The stator of a six-pole servo motor is a 60 mm stack of identical sheets, and this is the sheet; 6,000 stacks are needed a year. Round the axis it surrounds a magnet rotor 37.1 mm across with a peak of 0.99 T in the gap at up to 150 Hz, carries nine coils, one round each tooth, each side with 79 turns of 0.475 mm wire laid by a needle from the bore, and is gripped by an aluminium housing bored 66 mm that may run 80 K above room temperature. A 3 mm dowel stands 1.5 mm into the housing's bore, to clock the stack.

At 150 Hz, 0.5 mm of M400-50A keeps the iron loss modest, and a progressive die stamps the 720,000 sheets a year. The outside is 66.1 mm. Of that 0.1 mm of grip, the warm housing gives up about 0.06.

A 38 mm bore leaves 0.45 mm to the rotor. Each tooth gathers the flux of 13.3 mm of bore at a mean of 0.82 T, so a width of 7 mm brings it to about 1.55 T. The yoke carries half a pole's flux, 6.3 T mm. I end the slots flat, 28.3 mm from the axis, with R2 corners, which leaves at least 4.5 mm of yoke at 1.4 T. A fully round bottom of the same depth would take room from the copper.

The slot mouth is 2.4 mm wide for the needle. The dowel's notch, 3.1 wide and 1.8 deep, lies behind a tooth, where the iron is deepest.

The model, in FreeCAD:

```python
"""Lamination."""

import math
import FreeCAD as App
import Part
from FreeCAD import Vector

STATOR_SEAT_D = 66
SHRINK_FIT = 0.1  # shrunk on at 200 C; 0.08 at the least when cold, and 0.02 of that is left 80 K warmer
STATOR_NOTCH = (3.1, 1.8)
LAMINATION_T = 0.5
STATOR_BORE, SLOTS = 38, 9
TOOTH_W, SLOT_MOUTH, SLOT_LIP, SLOT_LIP_R = 7, 2.4, 20.6, 0.5
SLOT_BOTTOM, SLOT_R = 28.3, 2  # flat with round corners, which leaves iron for the yoke and room for the coils
STATOR_D = STATOR_SEAT_D + SHRINK_FIT
SLOT_PITCH = 360 / SLOTS
Z_AXIS = Vector(0, 0, 1)


def slope(angle):
    return math.tan(math.radians(angle))


def outline(points):
    """A closed outline through points; a third number rounds that corner."""
    corners = [Vector(point[0], point[1], 0) for point in points]
    bends = []
    for i, point in enumerate(points):
        corner = corners[i]
        if len(point) == 2:
            bends.append([corner])
            continue
        radius = point[2]
        back = (corners[i - 1] - corner).normalize()
        ahead = (corners[(i + 1) % len(corners)] - corner).normalize()
        half = back.getAngle(ahead) / 2
        reach = radius / math.tan(half)
        middle = corner + (back + ahead).normalize() * (radius / math.sin(half) - radius)
        bends.append([corner + back * reach, middle, corner + ahead * reach])
    edges = []
    for i, bend in enumerate(bends):
        edges.append(Part.LineSegment(bends[i - 1][-1], bend[0]).toShape())
        if len(bend) == 3:
            edges.append(Part.Arc(*bend).toShape())
    return Part.Face(Part.Wire(edges))


def slot_flank(x):
    """How far the flank of a slot that lies along +X stands from its middle at x."""
    half = SLOT_PITCH / 2
    return x * slope(half) - TOOTH_W / 2 / math.cos(math.radians(half))


def slot_section():
    start, mouth = STATOR_BORE / 2 - 1, SLOT_MOUTH / 2
    near, far = slot_flank(SLOT_LIP), slot_flank(SLOT_BOTTOM)
    return outline([
        (start, -mouth),
        (SLOT_LIP, -mouth, SLOT_LIP_R),
        (SLOT_LIP, -near, SLOT_LIP_R),
        (SLOT_BOTTOM, -far, SLOT_R),
        (SLOT_BOTTOM, far, SLOT_R),
        (SLOT_LIP, near, SLOT_LIP_R),
        (SLOT_LIP, mouth, SLOT_LIP_R),
        (start, mouth),
    ])


def slots():
    """The nine slots; a tooth stands straight up."""
    slot = slot_section().extrude(Vector(0, 0, LAMINATION_T))
    return [slot.rotated(Vector(), Z_AXIS, 90 + SLOT_PITCH / 2 + i * SLOT_PITCH) for i in range(SLOTS)]


# the seams of both cylinders lie where the notch and a slot are cut away
blank = Part.makeCylinder(STATOR_D / 2, LAMINATION_T).rotated(Vector(), Z_AXIS, 90)
bore = Part.makeCylinder(STATOR_BORE / 2, LAMINATION_T).rotated(Vector(), Z_AXIS, 90 + SLOT_PITCH / 2)

side = STATOR_NOTCH[0] / 2
low, high = STATOR_D / 2 - STATOR_NOTCH[1], STATOR_D / 2 + STATOR_NOTCH[1]
notch = outline([(-side, low, 0.3), (side, low, 0.3), (side, high), (-side, high)])
notch = notch.extrude(Vector(0, 0, LAMINATION_T))

result = blank.cut([bore, notch] + slots())
Part.show(result)
```
